The open driver's stand of a tunnel machine needs a front corner post, which rises upright from the steel deck and carries a canopy pillar. That pillar is a 100 × 60 mm tube with a 4 mm wall, its 100 mm side fore and aft; its centre line meets the post's 1,045 mm above the deck and leans 20° to the rear, up to the roof 821 mm higher. The roof brings down up to 1.2 kN on it, a quarter of the canopy with a person on top, in wet and alkaline spray, and 80 posts are needed a year.

The load sits behind the post: 821 × tan 20° = 299 mm, so the joint and the post below it see 1.2 kN × 0.30 m = 0.36 kN m.

I use the pillar's own section, 100 × 60 × 4 mm hollow section in mild steel S235. Its modulus of about 30.5 cm³ keeps the stress near 12 MPa, and one bar size serves both pieces.

The post is sawn to length, square at the foot for a weld all round on the deck. The top is cut at 10°, half the pillar's lean. Only then do two equal tubes meet with matching outlines, so the weld runs wall to wall and closes both tubes against water. The cut leaves the front edge 9 mm above the centre height and the rear edge 9 mm below it. The post has no holes.

CAD program (build123d, mm):

```python
"""Front post. The deck's top is at z = 1100; x runs to the rear, and the post's centre line is at x = 570."""

import math
from build123d import *

ARC = "arc"  # marks a point that an arc passes through
ALL = (-9000, 9000)  # the span of a cut that goes right through
CUT = Mode.SUBTRACT
WAY = {"X": Vector(1, 0, 0), "Y": Vector(0, 1, 0), "Z": Vector(0, 0, 1)}


def sin(a):
    return math.sin(math.radians(a))


def tan(a):
    return math.tan(math.radians(a))


def both(size, middle=0):
    return middle - size, middle + size


def rect(us, vs, r=0):
    return [(us[0], vs[0], r), (us[1], vs[0], r), (us[1], vs[1], r), (us[0], vs[1], r)]


def corner(a, b, c, r):
    """Start, middle and end of the arc that rounds corner b."""
    u, v = (a - b).normalized(), (c - b).normalized()
    half = u.get_angle(v) / 2
    return b + u * (r / tan(half)), b + (u + v).normalized() * (r / sin(half) - r), b + v * (r / tan(half))


def outline(points):
    """A sketch through corners (u, v), rounded corners (u, v, r) and arcs (u, v, ARC)."""
    spots, path, edges = [Vector(p[0], p[1]) for p in points], [], []
    for k, p in enumerate(points):
        if len(p) > 2 and p[2] and p[2] != ARC:
            path += zip(corner(spots[k - 1], spots[k], spots[(k + 1) % len(spots)], p[2]), (False, True, False))
        else:
            path.append((spots[k], ARC in p))
    for k, (p, on_arc) in enumerate(path):
        q, next_on_arc = path[(k + 1) % len(path)]
        if on_arc:
            edges.append(Edge.make_three_point_arc(path[k - 1][0], p, q))
        elif not next_on_arc and (q - p).length > 1e-6:
            edges.append(Edge.make_line(p, q))
    return Face(Wire(edges))


def across(axis, at):
    """The sketch plane square to an axis; its coordinates are the other two, in the order x, y, z."""
    return {"X": Plane.YZ.offset(at), "Y": Plane.XZ.offset(-at), "Z": Plane.XY.offset(at)}[axis]


def slab(axis, span, *outlines, mode=Mode.ADD):
    extrude([across(axis, span[0]) * outline(o) for o in outlines], abs(span[1] - span[0]), dir=WAY[axis] * (span[1] - span[0]), mode=mode)


def box_tube(axis, span, section, at=(0, 0)):
    w, h, wall = section
    slab(axis, span, rect(both(w / 2, at[0]), both(h / 2, at[1]), 2 * wall))
    slab(axis, span, rect(both(w / 2 - wall, at[0]), both(h / 2 - wall, at[1]), wall), mode=CUT)


DECK_Z = 1100
CAB_X = (520, 2090)
CAB_TOP = 2970
CAB_WAIST = 2145
POST, POST_LEAN = (100, 60, 4), 20

with BuildPart() as piece:
    box_tube("Z", (DECK_Z, CAB_WAIST + 50), POST, (CAB_X[0] + 50, 0))
    slab("Y", ALL, [(CAB_X[0] + 50 + u, CAB_WAIST - u * tan(POST_LEAN / 2)) for u in both(100)] + [(CAB_X[0] + 150, CAB_TOP), (CAB_X[0] - 50, CAB_TOP)], mode=CUT)

result = piece.part
```
